Fitters reach the cable plugs in a robot's pedestal through a window in its side. Design the cover for that window.

1. The window is 92 mm wide and 148 mm high. Around it the pedestal has a milled recess of 121 x 180 mm, corner radius 4 mm, 1.5 mm deep, with the same centre.
2. Four M4 threads lie in the recess on 108 x 167 mm, about that centre.
3. Apart from screw heads and their washers, nothing may stand out of the pedestal's wall.
4. The cover is touched by people and must be earthed through its screws.
5. It carries no load but a knock or a leaning hand, and comes off for service with a screwdriver. 400 a year are needed.

A flat cover is enough, because the recess already locates it. It is laser cut from 1.5 mm DC01 steel, exactly the recess's depth, so it ends flush with the wall.

At 120 x 179 mm it has 0.5 mm of play all round, and its 3.5 mm corners clear the recess's 4 mm ones. It overlaps the window by 14 mm at the sides and 15.5 mm at top and bottom, which backs the sheet wherever a screw pulls on it.

Four holes of 4.5 mm take the M4 screws. The sheet is painted but left bare under the screws, where toothed washers bite and make the earth contact.

The model, in CadQuery:

```python
"""Side plate."""

import cadquery as cq

CLEAR = {3: 3.4, 4: 4.5, 5: 5.5, 6: 6.6, 8: 9}
SIDE_PLATE = (120, 179)
SIDE_PLATE_T = 1.5

SIDE_SCREWS = (108, 167)


result = (
    cq.Workplane("XY")
    .box(*SIDE_PLATE, SIDE_PLATE_T, centered=(True, True, False))
    .edges("|Z")
    .fillet(3.5)
    .faces(">Z")
    .workplane(origin=(0, 0, SIDE_PLATE_T))
    .rarray(*SIDE_SCREWS, 2, 2)
    .hole(CLEAR[4])
)
```
